Open gears run on top of our film carriage, at the height of people's hands, and need a lid. x runs rearward from the carriage's back plate, y to the right, heights from the upper face of the gears' plate.

That plate is 6 thick and covers x 4 to 224, y -82 to 224, with its corners rounded to 5. Four posts stand on it, 90 high with M6 threads, at (40, -71), (212, -71), (212, 212) and (18, 212). The largest gear is 154 across at (138, 0). A sensor reaches 59 up and its cable loops to 82. A full film reel, 275 across, is lifted past it on an upright axis at (140, -228).

No finger may get in from the side or from below the edge. Someone will rest a hand on top. The carriage is lifted for every pallet, so grams count. It comes off for greasing.

Weight points to aluminium: in 1.5 mm 5052 the cover weighs about 0.7 kg, where steel would be 2 kg. The alloy also takes tight bends without cracking.

It is a box without a bottom, folded from one blank. Two end walls lap the corners and the other two stop half a millimetre short of them, so it needs no welding.

The top rests on the four posts and leaves 8 mm over the cable. The walls hang 95.5 below it, so they reach 5.5 past the plate's upper face and overlap its edge. The gap there is 0.5 to 2.5 mm along the sides and at most 5.6 mm at the plate's rounded corners, too small for a finger.

Outside it spans x 2 to 228 and y -86 to 228. A full reel comes to y -90.5, so it passes with 4.5 mm to spare, and the big gear keeps 7.5 inside. Four 6.6 mm holes take the screws.

The model, in FreeCAD:

```python
"""Gear cover. Folded from one blank; z counts from the underside of its top."""

import math
import FreeCAD as App
import Part
from FreeCAD import Vector

CLEAR = {3: 3.4, 4: 4.5, 5: 5.5, 6: 6.6, 8: 9, 10: 11, 12: 13.5}
HOOD_X = (2, 228)
HOOD_Y = (-86, 228)
HOOD_H = 97
HOOD_T = 1.5
STANDOFFS = [(40, -71), (212, -71), (212, 212), (18, 212)]


def folded(low, high, across, start):
    """The section of the bent sheet, top and two walls, from low to high along across."""
    def at(u, z):
        return start + across * u + Vector(0, 0, z)

    top, bottom = HOOD_T, HOOD_T - HOOD_H
    inner, outer = HOOD_T, 2 * HOOD_T
    left, right, level = low + outer, high - outer, top - outer  # centres of the bends
    s = math.sqrt(0.5)
    edges = [
        Part.LineSegment(at(low, bottom), at(low, level)),
        Part.Arc(at(low, level), at(left - outer * s, level + outer * s), at(left, top)),
        Part.LineSegment(at(left, top), at(right, top)),
        Part.Arc(at(right, top), at(right + outer * s, level + outer * s), at(high, level)),
        Part.LineSegment(at(high, level), at(high, bottom)),
        Part.LineSegment(at(high, bottom), at(high - HOOD_T, bottom)),
        Part.LineSegment(at(high - HOOD_T, bottom), at(high - HOOD_T, level)),
        Part.Arc(at(high - HOOD_T, level), at(right + inner * s, level + inner * s), at(right, top - HOOD_T)),
        Part.LineSegment(at(right, top - HOOD_T), at(left, top - HOOD_T)),
        Part.Arc(at(left, top - HOOD_T), at(left - inner * s, level + inner * s), at(low + HOOD_T, level)),
        Part.LineSegment(at(low + HOOD_T, level), at(low + HOOD_T, bottom)),
        Part.LineSegment(at(low + HOOD_T, bottom), at(low, bottom)),
    ]
    return Part.Face(Part.Wire([e.toShape() for e in edges]))


(x0, x1), (y0, y1), corner = HOOD_X, HOOD_Y, 2 * HOOD_T + 1
cover = folded(x0, x1, Vector(1, 0, 0), Vector(0, y0 + corner, 0)).extrude(Vector(0, y1 - y0 - 2 * corner, 0))
walls = [folded(y0, y1, Vector(0, 1, 0), Vector(x0 + corner, 0, 0)).extrude(Vector(x1 - x0 - 2 * corner, 0, 0))]
for y in (y0, y1 - HOOD_T):  # the end walls lap the corners
    walls.append(Part.makeBox(x1 - x0, HOOD_T, HOOD_H - corner, Vector(x0, y, HOOD_T - HOOD_H)))
for x in (x0, x1 - HOOD_T):
    walls.append(Part.makeBox(HOOD_T, y1 - y0 - 2 * HOOD_T - 1, HOOD_H - corner, Vector(x, y0 + HOOD_T + 0.5, HOOD_T - HOOD_H)))
cover = cover.multiFuse(walls).removeSplitter()
for x, y in STANDOFFS:
    cover = cover.cut(Part.makeCylinder(CLEAR[6] / 2, HOOD_T + 2, Vector(x, y, -1)))

result = cover
Part.show(result)
```
